Air for a fogging unit enters through a 90 mm round opening at the back of its housing. Design the guard over it: no fingers in, little resistance to air.

Datum is the opening's centre on the outer face. The housing is a cone, 201.4 mm in radius there and leaning in by 2° going up. Its 3 mm wall has two 3.4 mm holes at the same height, 15.5° round the axis to either side. A drain cock, 24 mm across its handle, stands 86 mm to the left and 54 mm below.

The fan moves about 16 m³/h in use, 64 at most. Hands will lean on the guard when the unit is lifted. The outside is wiped with disinfectant. 200 a year.

I let the plate follow the housing's cone, so that it lies close all round without a gasket. Printed in PA12 powder and painted, it needs no tool for that curve.

It measures 126 × 102 mm with 24 mm corners and is 2.5 mm thick. That leaves about 7 mm of material outside each screw hole and keeps it clear of the cock.

Thirteen level slots, 3 mm high with 3 mm bars between, fill a circle slightly smaller than the opening. They keep fingers out. A 3 mm upright rib ties the bars together, so that they share a push. It is no thicker than they are, so the longest still span 86 mm. A palm's 100 N on eight of them, taken as flat and held at both ends, gives 12.5 × 86/12 = 90 N mm in each, and 90/(3 × 2.5²/6) = 29 MPa. PA12 bears about 45, so they bend by some 3 mm but hold.

The slots leave about 2,670 mm² open. At 16 m³/h the air passes at 0.00444/0.00267 = 1.7 m/s, which costs the fan little.

The part in CadQuery (millimetres):

```python
"""Grille. The origin lies on the housing's axis, 400 mm below the opening's centre; z points up, and the opening faces +y."""

import math
import cadquery as cq

REAR = 180
DRAFT = 2
CLEAR = {3: 3.4, 4: 4.5, 5: 5.5, 6: 6.6, 8: 9}  # clearance holes
HOUSING_Z = 325.5
HOUSING_R = 204
HOUSING_TOP_Z = 496
INLET_Z, INLET_D, GRILLE, GRILLE_T, GRILLE_SCREW_ANGLE = 400, 90, (126, 102), 2.5, 15.5  # air inlet at the rear


def slope(degrees):
    return math.tan(math.radians(degrees))


def leaning(turn, along, reach, z, draft=DRAFT):
    """A place on a drafted wall: its z points out, its y up the wall."""
    around = cq.Location((0, 0, 0), (0, 0, 1), turn)
    return cq.Plane(around * cq.Location((along, -reach, z), (1, 0, 0), 90 - draft))


def housing_r(z):
    return HOUSING_R - (z - HOUSING_Z) * slope(DRAFT)


def on_housing(turn, z):
    return leaning(turn, 0, housing_r(z), z)


GRILLE_SCREWS = [on_housing(REAR + s * GRILLE_SCREW_ANGLE, INLET_Z) for s in (1, -1)]


def pierce(body, places, d, length=20):
    for place in places:
        body = body.cut(cq.Workplane(place).circle(d / 2).extrude(length / 2, both=True))
    return body


def cone_band(radius, hem_z, top_z, inner, outer):
    """A band between two cones that run parallel to a drafted wall."""
    top = radius - (top_z - hem_z) * slope(DRAFT)
    return (
        cq.Workplane("XZ")
        .polyline([(radius + inner, hem_z), (radius + outer, hem_z), (top + outer, top_z), (top + inner, top_z)])
        .close()
        .revolve(360, (0, 0, 0), (0, 1, 0))
    )


inlet = on_housing(REAR, INLET_Z)

grille = (
    cq.Workplane(inlet)
    .workplane(offset=-20)
    .placeSketch(cq.Sketch().rect(*GRILLE).vertices().fillet(24))
    .extrude(30)
    .intersect(cone_band(HOUSING_R, HOUSING_Z, HOUSING_TOP_Z, 0, GRILLE_T))
)

slots = cq.Workplane(inlet).workplane(offset=-20)
for y in range(-36, 37, 6):
    slots = slots.moveTo(0, y).slot2D(round(2 * math.sqrt((INLET_D / 2 - 2) ** 2 - y ** 2)), 3)
slots = slots.extrude(30)
rib = cq.Workplane(inlet).workplane(offset=-20).rect(3, INLET_D).extrude(30)

grille = grille.cut(slots.cut(rib))
grille = pierce(grille, GRILLE_SCREWS, CLEAR[3])

result = grille
```
